On an embroidery machine's thread rack, each thread passes a light brake that the operator sets with finger and thumb. The setting is held by an M4 lock nut, 7 mm across flats and 5 mm high, on a fixed M4 post; this part turns the nut and passes the spring's force to it. Measured from the brake's seat, the spring ends at 10 mm and the post at 23 mm. The spring is 8 mm in outside diameter, made of 0.45 mm wire, and presses with about 0.7 N. Posts stand 25 mm apart, and fingers need room between them. Machines are hired out and often readjusted. 4,500 of these parts are needed a year.

The lock nut already has the thread and the grip, so this part is only a handle round it. It is moulded in acetal, which slides easily on the turning spring; 4,500 a year justify a simple tool.

The handle is 12 mm long: a round foot, 13 mm across, and above it a hexagon of 11 mm across flats, which narrows to 10.8 mm at its end. That leaves about 12 mm for fingers between neighbours. A hexagonal pocket, 7 mm across flats at its floor, takes the nut from the open end. The floor is 1.5 mm thick with a 4.4 mm hole for the post. The spring pushes that floor against the nut, so nothing has to be glued or snapped.

Pocket, hole and hexagon have 0.6 degrees of draft to leave the tool. The hexagon is in line with the pocket, so the wall is still about 1.8 mm at the end, where it is thinnest. The post's tip stands 1 mm out of the end.

A round handle would be too smooth to turn the nut. A firm pinch of 40 N, with a friction of 0.3 on 11.6 mm, gives 40 x 0.3 x 11.6 = 139 N mm, or 0.14 N m; a new M4 lock nut may resist with up to 0.9 N m. The hexagon gives finger and thumb flats to push on, and takes an 11 mm spanner. Its corners, 12.7 mm across, stay within the foot. On its flats, on average 6.3 mm wide and 10.9 mm apart, the same pinch gives at most 40 x (0.3 x 10.9 + 6.3) = 383 N mm, or 0.38 N m, still too little for the stiffest new nut. So before a machine goes out, each nut must be run up and down its post with a spanner on the hexagon until finger and thumb can turn it; a nut that stays too stiff is changed.

CAD program (CadQuery, mm):

```python
"""Pre-tension nut. A thumb piece round a lock nut.

z = 0 is its foot, where the spring ends, 10 from the brake's seat; KNOB_SEAT and LOCK_NUT_Z are measured from that seat.
"""

import math
import cadquery as cq

KNOB_SEAT = 10
LOCK_NUT_Z = 11.5


def hexagon(across):
    """Diameter over the corners of a hexagon, from its width across flats."""
    return across / math.cos(math.radians(30))


def thumb_room():
    return cq.Workplane("XY").circle(4.4 / 2).extrude(LOCK_NUT_Z - KNOB_SEAT, taper=0.6)


top = 12
floor = LOCK_NUT_Z - KNOB_SEAT
depth = top - floor

foot = (
    cq.Workplane("XZ")
    .polyline([(0, 0), (13 / 2, 0), (12.7 / 2, 3), (0, 3)])
    .close()
    .revolve(360, (0, 0), (0, 1))
)

# for finger and thumb, or a spanner; it starts inside the foot
grip = cq.Workplane("XY", origin=(0, 0, 2)).polygon(6, hexagon(11)).extrude(top - 2, taper=0.6)

# the lock nut's pocket widens toward the top
pocket = (
    cq.Workplane("XY", origin=(0, 0, floor))
    .polygon(6, hexagon(7))
    .workplane(offset=depth)
    .polygon(6, hexagon(7 + 2 * depth * math.tan(math.radians(0.6))))
    .loft(ruled=True)
)

result = foot.union(grip).cut(thumb_room()).cut(pocket)
```
